Air that creeps past the main rod seal of a cleanroom cylinder has to be caught and led to a tube with an M5 fitting on top; this part does that, and carries a second seal, a 20 x 26 x 3.6 mm U-ring, on the 20 mm piston rod. It bolts to the cylinder's front face, which is the datum, by M4 screws on 49 mm across and 42 mm up, and the cylinder's 34 mm nose, with a 1.5 mm O-ring round it 0.3 to 2.3 mm behind the datum, stands out 1.2 mm ahead of it. Around the nose a retaining ring leaves a 41.6 mm opening, and ahead there is room for 10.6 mm of thickness; should the tube be blocked, the full 1.0 MPa can build up inside, and 1,200 are made a year.

A slice of 6061-T6 square bar suits this: the bores and seal groove are turned, the outside and holes milled, and the whole anodised. It is 60 mm square and 10 mm thick.

The O-ring lies behind the front face, so the block needs a 40 mm boss that reaches 3.5 mm into the cylinder, just into the retaining ring's opening. The boss's 34 mm bore closes on the O-ring and centres the block on the nose.

That bore goes on to 3.2 mm ahead of the datum and leaves a 2 mm chamber in front of the nose. A short 2.5 mm hole in its floor meets a 2 mm drilling from the M5 port. The second seal sits further out, with 1.4 mm of metal on each side of its groove.

With the tube blocked, 1.0 MPa on the ring between 20 and 34 mm pushes with 594 N, or 148 N on each M4 screw.

The part in FreeCAD (millimetres):

```python
"""Relief block. Origin: the middle of the face that bears on the body. The relief port points along +y."""

from math import radians, tan

import FreeCAD as App
import Part
from FreeCAD import Vector

ROD_D = 20
EDGE, LEAD = 0.3, 0.5  # broken edge, lead-in chamfer
DRILL_POINT = 140
M5 = (5, 0.8, 4.2)
SCREW_CLEAR_D, SCREW_CBORE_D, SCREW_CBORE = 4.5, 8, 4.4
SCREW_Y = 24.5
SCREW_Z = 21
NOSE_D = 34
ROD_CLEAR_D = 20.5
SEAL_D = 26
SEAL_GROOVE_W = 4
BLOCK_W, BLOCK_T, BLOCK_CORNER = 60, 10, 2
BLOCK_BOSS_D, BLOCK_BOSS_L = 40, 3.5
CHAMBER_Z, OUTER_SEAL_Z = -3.2, -8.6
RELIEF_THREAD, RELIEF_DRILL, RELIEF_MOUTH = 5, 7, 0.4  # M5 relief port
VENT_D, VENT_DEEP, VENT_CROSS_D, VENT_R, VENT_CROSS_DEEP = 2, 15, 2.5, 15.5, 2.8


def turned(corners):
    """A solid turned about z, from corners (diameter, station)."""
    points = [Vector(d / 2, 0, z) for d, z in corners]
    half = Part.Face(Part.makePolygon(points + points[:1]))
    return half.revolve(Vector(0, 0, 0), Vector(0, 0, 1), 360)


def drilled_hole(d, depth, wide=None, mouth=0.0):
    """A hole down -z that ends in the drill's point. wide: (diameter, depth) of its thread, reamed part or counterbore."""
    top = wide[0] if wide else d
    corners = [(0, 0), (top + 2 * mouth, 0)]
    if mouth:
        corners.append((top, -mouth))
    if wide:
        corners += [(top, -wide[1]), (d, -wide[1])]
    corners += [(d, -depth), (0, -depth - d / 2 / tan(radians(DRILL_POINT / 2)))]
    return turned(corners)


def tapped_hole(thread, length, depth, mouth=EDGE):
    return drilled_hole(thread[2], depth, (thread[0], length), mouth)


def groove(inner, outer, z, width):
    """A ring between two diameters, cut from z over a width."""
    return turned([(inner, z), (outer, z), (outer, z + width), (inner, z + width)])


h = BLOCK_W / 2
c = h - BLOCK_CORNER
outline = Part.makePolygon([Vector(x, y, 0) for x, y in [
    (h, -c), (h, c), (c, h), (-c, h), (-h, c), (-h, -c), (-c, -h), (c, -h), (h, -c)]])
block = Part.Face(outline).extrude(Vector(0, 0, -BLOCK_T))
boss = turned([(0, 0), (BLOCK_BOSS_D, 0), (BLOCK_BOSS_D, BLOCK_BOSS_L - LEAD),
               (BLOCK_BOSS_D - 2 * LEAD, BLOCK_BOSS_L), (0, BLOCK_BOSS_L)])
block = block.fuse(boss).removeSplitter()

bore = turned([(0, -BLOCK_T), (ROD_CLEAR_D + 2 * EDGE, -BLOCK_T), (ROD_CLEAR_D, EDGE - BLOCK_T), (ROD_CLEAR_D, CHAMBER_Z),
               (NOSE_D, CHAMBER_Z), (NOSE_D, BLOCK_BOSS_L - LEAD), (NOSE_D + 2 * LEAD, BLOCK_BOSS_L), (0, BLOCK_BOSS_L)])
block = block.cut(bore)
block = block.cut(groove(ROD_D, SEAL_D, OUTER_SEAL_Z, SEAL_GROOVE_W))

screw_hole = drilled_hole(SCREW_CLEAR_D, BLOCK_T, (SCREW_CBORE_D, SCREW_CBORE))
for x in (-SCREW_Y, SCREW_Y):
    for y in (-SCREW_Z, SCREW_Z):
        front = App.Placement(Vector(x, y, -BLOCK_T), App.Rotation(Vector(1, 0, 0), 180))
        block = block.cut(screw_hole.transformed(front.toMatrix()))

# the port vents the chamber between the two rod seals
port = App.Placement(Vector(0, BLOCK_W / 2, -BLOCK_T / 2), App.Rotation(Vector(0, 0, 1), Vector(0, 1, 0)))
block = block.cut(tapped_hole(M5, RELIEF_THREAD, RELIEF_DRILL, RELIEF_MOUTH).transformed(port.toMatrix()))
block = block.cut(drilled_hole(VENT_D, VENT_DEEP).transformed(port.toMatrix()))
block = block.cut(drilled_hole(VENT_CROSS_D, VENT_CROSS_DEEP).translated(Vector(0, VENT_R, CHAMBER_Z)))

result = block.removeSplitter()
Part.show(result)
```
